Two springs in a pipette push against each other through one fixed support, of which 30,000 a year are needed, and which is autoclaved at 121 °C for 20 minutes. Depths are from the flat underside of the counter above, against which a wide spring, 15 mm outside and 13 mm inside, holds the support with 9 N from below; the housing bore there is 21.6 mm. A return spring of 34 coils in 0.5 mm wire, 5.2 mm outside, pushes down on the support with up to 7.4 N; its upper end is 23.7 mm above the datum at rest and comes down 15.7 mm, round a 3 mm rod that carries a hollow piston, 10.1 mm outside and 7.5 to 7.9 mm inside, whose rim rises to 2.8 mm and whose inner boss rises to 16.3 mm below the datum.

Room for the return spring decides the shape. Seated level with the counter's underside, it would be squeezed to 23.7 − 15.7 = 8 mm, but its 34 coils alone fill 17 mm. So the support hangs a cup down inside the hollow piston. The cup's floor is 14.6 mm deep, which leaves the spring 22.6 mm at the end of the stroke.

The cup is 7.0 to 7.3 mm outside, about 0.3 mm clear of the piston all round, and ends 0.7 mm above the piston's boss at its highest. A 3.3 mm hole passes the rod.

At the top a 1.5 mm flange takes the wide spring from below. It is 21.2 mm across, so the housing centres it with 0.2 mm a side. A ring under it, 12.7 mm outside, locates the spring, and its 11 mm inside clears the piston's rim.

Polypropylene bears the autoclave and the small spring loads. It is moulded in a simple two-plate tool, parted at the top of the flange.

The model, in build123d:

```python
"""Spring support. A cup for the return spring, hung inside the piston. The wide spring holds it up against the counter.

The model stands with the cup's underside at z = 0, and the counter's underside, the datum for depths, is at z = 15.6.
Names that end in _Z are heights above the housing's foot.
"""

from math import radians, tan
from build123d import *

DRAFT = 0.5
PLAY = 0.2
LEAN = tan(radians(DRAFT))
PISTON_D = 10.1
CONE_SEAT_Z = 15.5
BORE_R = 10.9
WHEEL_Z = 31.2
PLATE_T = 1.8
FRAME_Z = WHEEL_Z - PLATE_T
ROD_D = 3
SPRING_GUIDE_R = 6.35
SUPPORT_Z, SUPPORT_T, CUP_R, CUP_FLOOR = 13.8, 1.5, 3.65, 1


def outline(points, plane=Plane.XZ):
    """A face through the points, on XZ (radius, height) of a round piece; a third number rounds that corner."""
    face = Face(Wire.make_polygon([p[:2] for p in points]))
    for u, v, r in (p for p in points if len(p) == 3):
        face = face.fillet_2d(r, [face.vertices().sort_by_distance((u, v))[0]])
    return plane * face


def bore_r(z):
    return BORE_R - (z - CONE_SEAT_Z) * LEAN


top, r, hole = FRAME_Z - SUPPORT_Z, bore_r(FRAME_Z) - PLAY, ROD_D / 2 + 0.15
under, ring = top - SUPPORT_T, PISTON_D / 2 + 0.45
cup = [(CUP_R - 0.78, top), (CUP_R - 0.91, CUP_FLOOR), (hole, CUP_FLOOR), (hole, 0), (CUP_R - 0.13, 0), (CUP_R, under, 0.4)]
guide = [(ring, under), (ring, under - 2), (SPRING_GUIDE_R, under - 2), (SPRING_GUIDE_R, under)]
rim = [(r - 1.3, under, 0.4), (r - 1.2, under - 2), (r - 0.1, under - 2), (r, top)]
with BuildPart() as support:
    revolve(outline(cup + guide + rim), Axis.Z)

result = support.part
```
